Spilt detergent can run down the gap between a fixed 9 mm encoder sleeve and the 9.8 mm bore of the cover round it, in the dial of a washing machine. Design the piece that closes this gap above the encoder's flat 12.4 x 13.2 mm top, inside a round cup 15.4 mm across whose ceiling is 1.35 mm above that top; the bore's edge in this ceiling has a 0.3 mm chamfer. It should also press the two apart lightly, so that neither rattles, without straining the cover's small snap latches; it works at -10 to 60 °C, and 200,000 are needed a year.

A light, lasting push over a 1.35 mm gap calls for something soft. A solid rubber ring squeezed enough to take up moulding tolerances would load the latches hard, so I choose closed-cell EPDM foam, which does not soak up water.

The seal is a flat washer, 2 mm thick when free. The gap squeezes it by 0.65 mm, about a third, so it still presses if the gap comes out a little large.

The 9 mm hole fits the sleeve without play and holds the washer in place during assembly. The 15 mm outside leaves 0.2 mm all round in the cup. It overhangs the encoder's sides slightly, and the foam under the bore is not pressed, but at the narrowest place a width of 6.2 - (4.9 + 0.3) = 1.0 mm is still fully squeezed between ceiling and body.

A steel-rule die cuts it from sheet, and the 3 mm web between hole and rim is wide enough to cut and handle.

CAD program (CadQuery, mm):

```python
"""Seal."""

import cadquery as cq

seal_d = 15
seal_t = 2
sleeve_d = 9

seal = cq.Workplane("XY").circle(seal_d / 2).circle(sleeve_d / 2).extrude(seal_t)

result = seal
```
